Design the piece that takes balls out of a ball nut's groove and sends them into the return bore: 800 a year.

Datum: the screw's axis, and the floor of a pocket in the steel nut as height 0. x points from the axis to the last loaded ball, y the way it leaves. That ball, 3.175 mm, has its centre at x = 7.8, y = 0, height 1.8. The return bore, 3.5 mm, opens in the floor at x = 7.8, y = 10.02 and runs down.

The pocket is a slot 6.6 mm wide with round ends, centred at x = 7.8 from y = 3 to 10.02. A cap closes it at height 20.75.

The screw is 15 mm outside, with two right-handed grooves of 10 mm lead, 5 mm apart; the balls run in one and touch its flanks. The screw turns beside the piece at 4,800 rpm and must never rub on it. Balls arrive at about 2 m/s, in grease.

Balls are best lifted off at a tangent, so the channel leaves the groove straight along y and then bends down into the bore on a 2 mm radius. It is 3.5 mm across, like the bore.

To catch each ball without a step, the channel's inner wall has to start at the bottom of the screw's groove. A finger 2.9 mm thick, curved like the groove, stands in it behind the last loaded ball, about 0.14 mm clear of the flanks.

With so little clearance the piece must not swing. Its body is 0.02 mm a side larger than the pocket, a push fit, with a 0.3 mm lead-in. A tapered stem, 3.4 mm thick at its foot, reaches up to the cap, which keeps the piece on the floor.

Acetal slides well and is moulded easily in this shape. One end of the body has a flat, 0.6 mm back from the pocket's wall, where the gate's mark can't spoil the fit.

CAD program (CadQuery, mm):

```python
"""Nut deflector. The channel's inner wall starts on the finger, at the bottom of the screw's groove, and leads the balls into the return bore; the end cap bears on the stem"""

import math
import cadquery as cq

LEAD_IN = 0.3
DRAFT = 1
LEAD = 10
BALL_CIRCLE_R = 7.8
BLOCK_L = 75
NUT_WRAPS, NUT_RETURN_R, NUT_RETURN_D, NUT_BEND_R, EXIT_RISE = 4, 12.7, 3.5, 2, 0.2
DEFLECTOR_W, DEFLECTOR_START, DEFLECTOR_H, DEFLECTOR_STEM_D = 6.6, 3, 5.2, 3.4
DEFLECTOR_GRIP, GATE_FLAT = 0.02, 0.6  # a push fit in the pocket keeps the finger off the screw
FINGER_D, FINGER_ANGLE, FINGER_SWEEP, FINGER_START = 2.9, 38, 50, 2.4
LEAD_ANGLE = math.degrees(math.atan(LEAD / (2 * math.pi * BALL_CIRCLE_R)))
EXIT_ANGLE = math.degrees(math.acos(BALL_CIRCLE_R / NUT_RETURN_R))  # the balls leave the groove this far before the return bore
EXIT_RUN = math.sqrt(NUT_RETURN_R**2 - BALL_CIRCLE_R**2)
EXIT_Y = LEAD * (NUT_WRAPS / 2 - EXIT_ANGLE / 360)
POCKET_Y = EXIT_Y + EXIT_RISE - NUT_BEND_R
DEFLECTOR_END = EXIT_RUN + DEFLECTOR_W / 2 - GATE_FLAT
FINGER_Z = EXIT_Y - POCKET_Y + LEAD * FINGER_ANGLE / 360
FINGER_ARC_R = BALL_CIRCLE_R / math.cos(math.radians(LEAD_ANGLE)) ** 2  # the groove's radius of curvature


def deflector_outline(grip):
    width = DEFLECTOR_W + 2 * grip
    return (
        cq.Workplane("XY")
        .center(BALL_CIRCLE_R, (DEFLECTOR_START + EXIT_RUN) / 2)
        .slot2D(EXIT_RUN - DEFLECTOR_START + width, width, 90)
    )


def deflector_finger():
    """Fills the screw's groove behind the last loaded ball."""
    return (
        cq.Workplane("XZ")
        .moveTo(FINGER_ARC_R, 0)
        .circle(FINGER_D / 2)
        .revolve(FINGER_SWEEP, (0, 0, 0), (0, 1, 0))
        .rotate((0, 0, 0), (0, 0, 1), -FINGER_SWEEP / 2)
        .rotate((0, 0, 0), (1, 0, 0), LEAD_ANGLE)
        .translate((BALL_CIRCLE_R - FINGER_ARC_R, 0, FINGER_Z))
        .rotate((0, 0, 0), (0, 0, 1), FINGER_ANGLE)
    )


def deflector_plug():
    """What fits the pocket: it has a lead-in, and a flat that keeps the gate's mark off the wall"""
    beyond_flat = cq.Workplane("XY", origin=(BALL_CIRCLE_R, DEFLECTOR_END, 0)).box(
        2 * DEFLECTOR_W, DEFLECTOR_W, 4 * DEFLECTOR_H, centered=(True, False, True)
    )
    return (
        deflector_outline(DEFLECTOR_GRIP)
        .extrude(DEFLECTOR_H)
        .faces("<Z")
        .edges()
        .chamfer(LEAD_IN)
        .cut(beyond_flat)
    )


def deflector_channel():
    bend_y, r = EXIT_RUN - NUT_BEND_R, NUT_RETURN_D / 2
    left, right = BALL_CIRCLE_R - r, BALL_CIRCLE_R + r
    section = (
        cq.Sketch()
        .segment((left, 0), (left, NUT_BEND_R))
        .arc((left, NUT_BEND_R), (BALL_CIRCLE_R, NUT_BEND_R + r), (right, NUT_BEND_R))
        .segment((right, NUT_BEND_R), (right, 0))
        .segment((right, 0), (left, 0))
        .assemble()
    )
    front = cq.Workplane("XZ", origin=(0, bend_y, 0))
    run = front.placeSketch(section).extrude(bend_y + r)
    bend = front.placeSketch(section).revolve(90, (0, 0, 0), (-1, 0, 0))
    return run.union(bend)


plug, channel, finger = deflector_plug(), deflector_channel(), deflector_finger()

finger_room = (
    deflector_outline(DEFLECTOR_GRIP)
    .extrude(DEFLECTOR_H)
    .cut(cq.Workplane("XY").box(4 * NUT_RETURN_R, 2 * FINGER_START, 4 * DEFLECTOR_H))
)
body = (
    deflector_outline(DEFLECTOR_GRIP)
    .extrude(DEFLECTOR_H)
    .cut(cq.Workplane("XY").circle(BALL_CIRCLE_R).extrude(2 * DEFLECTOR_H, both=True))
    .cut(cq.Workplane("XY").box(4 * NUT_RETURN_R, DEFLECTOR_START / 2, 4 * DEFLECTOR_H))
)

stem_l = BLOCK_L / 2 - POCKET_Y - DEFLECTOR_H
stem = (
    cq.Workplane("XY", origin=(BALL_CIRCLE_R, EXIT_RUN, DEFLECTOR_H))
    .circle(DEFLECTOR_STEM_D / 2)
    .extrude(stem_l, taper=DRAFT)
)

result = finger.intersect(finger_room).union(body).intersect(plug).union(stem).cut(channel)
```
